A rotary switch on the flat side of a juicer selects speed 1, off and speed 2, and needs a knob. Measure outward from the machine's side, on the switch's axis. The shaft is 6 mm across with a flat 1.5 mm from its centre, and ends at 16 mm. A bought spring clip, 0.25 mm thick, wraps its last 6 mm and has to be gripped by your bore. Two screw heads, 5.5 mm across and 2.4 mm high, sit on the surface 12 mm either side of the axis; they should not be seen. The knob turns 40 degrees each way against detents and must not rub on the steel. Hands are often wet and sticky, and the position must be readable at a glance. One per machine, so 100,000 a year.

Wet fingers slip on a plain disc, so I put a straight grip across it. The grip is 9.6 mm wide and as long as the disc, and its direction also shows the setting. ABS, moulded and painted silver, is enough for finger loads.

The disc is 38 mm across and covers both screw heads. Its back edge stands 0.8 mm off the steel. Behind the rim it is hollowed to 3.2 mm from the surface, so it turns over the 2.4 mm heads with 0.8 mm to spare.

The D-shaped bore starts wide and tapers as a lead-in. Its last 5 mm fit closely round the spring clip, and the shaft's end bottoms there, which sets the gap to the steel. Above the shaft 3 mm of plastic remain.

Two pockets from behind hollow the grip to 1.8 mm walls, so the painted face does not sink. The boss round the bore is 9 mm across. At the grip's full 9.6 mm it would overhang the inner end of each pocket by 0.2 mm and catch the pocket's core; at 9 mm it clears the core by 0.1 mm and still leaves about 1 mm of wall round the bore's mouth. So every feature opens backward or forward, and the mould needs no slides.

The part in OpenSCAD (millimetres):

```openscad
// Knob.

$fn = 192;

DRAFT = 0.5;
KNOB_R = 19;
KNOB_DISC = [0.8, 5.2];
KNOB_H = 19;
GRIP_W = 9.6;
SWITCH_SHAFT = 6;
SWITCH_FLAT = 1.5;
SWITCH_END = 16;
SPRING_CLIP = [0.25, 6];

back = KNOB_DISC[0];
face = KNOB_DISC[1];
eps = 0.01;

// The arc that rounds a corner at [x, z], from the flat top to a wall with a draft
function round_over(x, z, r, draft, steps = 24) = [
    for (i = [0 : steps])
        let (a = 90 + (draft - 90) * i / steps)
        [x + r * tan(draft) - r / cos(draft) + r * cos(a), z - r + r * sin(a)]
];

// The D-shaped shaft, with a gap around it, narrowing upward by the taper
module around_shaft(gap, h, taper = 0) {
    r = SWITCH_SHAFT / 2 + gap;
    flat = SWITCH_FLAT + gap;
    inset = h * tan(taper);
    intersection() {
        cylinder(h = h, r1 = r, r2 = r - inset);
        rotate([90, 0, 90])
            linear_extrude(4 * r, center = true)
                polygon([[-2 * r, 0], [flat, 0], [flat - inset, h], [-2 * r, h]]);
    }
}

module disc() {
    rotate_extrude()
        polygon(concat(
            [
                [0, face - 0.4],
                [KNOB_R - 3.4, face - 0.4],
                [KNOB_R - 3, face]
            ],
            round_over(KNOB_R - 0.2, face, 1, atan(0.2 / (face - back))),
            [
                [KNOB_R, back],
                [KNOB_R - 1.8, back],
                [KNOB_R - 1.9, face - 2],
                [0, face - 2]
            ]
        ));
}

// Half of the grip's section, from its axis to a drafted wall with a rounded top
module grip_profile(half, taper = 2) {
    h = KNOB_H - face + 1;
    polygon(concat(
        [[0, 0], [0, h]],
        round_over(half - h * tan(taper), h, 1, taper),
        [[half, 0]]
    ));
}

module grip() {
    translate([0, 0, face - 1])
        intersection() {
            rotate_extrude()
                grip_profile(KNOB_R - 0.15);
            rotate([90, 0, 0])
                linear_extrude(2 * KNOB_R + 2, center = true)
                    hull() {
                        grip_profile(GRIP_W / 2);
                        mirror([1, 0]) grip_profile(GRIP_W / 2);
                    }
        }
}

// The boss narrows toward the back, and is slimmer than the grip to clear the pockets' cores
module boss() {
    h = face - 2 - back;
    r = GRIP_W / 2 - 0.3;
    translate([0, 0, back])
        cylinder(h = h + eps, r1 = r - h * tan(DRAFT), r2 = r);
}

module pockets() {
    h = KNOB_H - face;
    r = 1.5;
    for (y = [-10.6, 10.6])
        translate([0, y, face - 2 - eps])
            hull()
                for (sx = [-1, 1], sy = [-1, 1])
                    translate([sx * ((GRIP_W - 3.6) / 2 - r), sy * (12 / 2 - r), 0])
                        cylinder(h = h + eps, r1 = r, r2 = r - h * tan(2));
}

// A drafted lead-in, then the seat of the spring clip; the shaft's end bottoms in it
module lead_in() {
    translate([0, 0, back - eps])
        around_shaft(SPRING_CLIP[0] + 0.18, SWITCH_END - 5 - back + eps, taper = 1);
}

module seat() {
    translate([0, 0, SWITCH_END - 5 - eps])
        around_shaft(SPRING_CLIP[0] - 0.02, 5 + eps);
}

difference() {
    union() {
        disc();
        grip();
        boss();
    }
    pockets();
    lead_in();
    seat();
}
```
